A servo motor travels to the customer with its ground shaft end bare, and a scratch there spoils the coupling's fit. Protect it until the motor is mounted.

- Shaft: 24 h6, 50 mm long, with a chamfered tip and a 30 mm shoulder behind.
- A rubber band, 7 mm wide, is stretched round the guard.
- The fitter pulls it off forward by hand, without tools, and throws it away.
- The shaft should stay visible, so that rust shows on arrival.
- Storage and transport only; the shaft doesn't turn under power.
- One for each motor, 12,000 a year.

This is packing, so it should cost next to nothing. A strip of clear PET film, 0.4 mm thick, is die cut and rolled warm round a mandrel, so that it keeps its curl.

Rolled, it is a sleeve of 24 mm bore and 50 mm length, which covers the ground surface to within 0.5 mm of the shoulder. It goes 355° round. The open seam, about 1 mm wide, lets it spring over the shaft whatever the film's tolerance, and lets the rubber band draw it tight. A closed tube would need a close fit or a welded seam.

Clear film shows the surface beneath. It guards against scratches and light knocks; a hard blow on the tip must be taken by the carton.

The model, in build123d:

```python
"""Shaft guard."""

from build123d import *

SHAFT_D = 24
GUARD_T = 0.4
GUARD_L = 50
GUARD_ARC = 355


def outline(points, plane=Plane.XY):
    """A sketch through corners (x, y) or (x, y, radius)."""
    with BuildSketch(plane) as sketch:
        with BuildLine():
            Polyline([p[:2] for p in points], close=True)
        make_face()
        for radius in sorted({p[2] for p in points if len(p) > 2}):
            spots = [Vector(p[:2]) for p in points if p[2:] == (radius,)]
            fillet([v for v in sketch.vertices() if any((Vector(v) - s).length < 1e-4 for s in spots)], radius)
    return sketch.sketch


def section(points):
    """Half a section through the axis, as (radius, z), to be revolved."""
    return outline(points, Plane.XZ)


def ring_section(bore, diameter, z0, z1, edge=0):
    """Half the section of a ring, with its edges chamfered."""
    r0, r1 = bore / 2, diameter / 2
    if not edge:
        return section([(r0, z0), (r1, z0), (r1, z1), (r0, z1)])
    return section([(r0, z0 + edge), (r0 + edge, z0), (r1 - edge, z0), (r1, z0 + edge),
                    (r1, z1 - edge), (r1 - edge, z1), (r0 + edge, z1), (r0, z1 - edge)])


with BuildPart() as guard:
    revolve(ring_section(SHAFT_D, SHAFT_D + 2 * GUARD_T, 0, GUARD_L), Axis.Z, GUARD_ARC)

result = guard.part
```
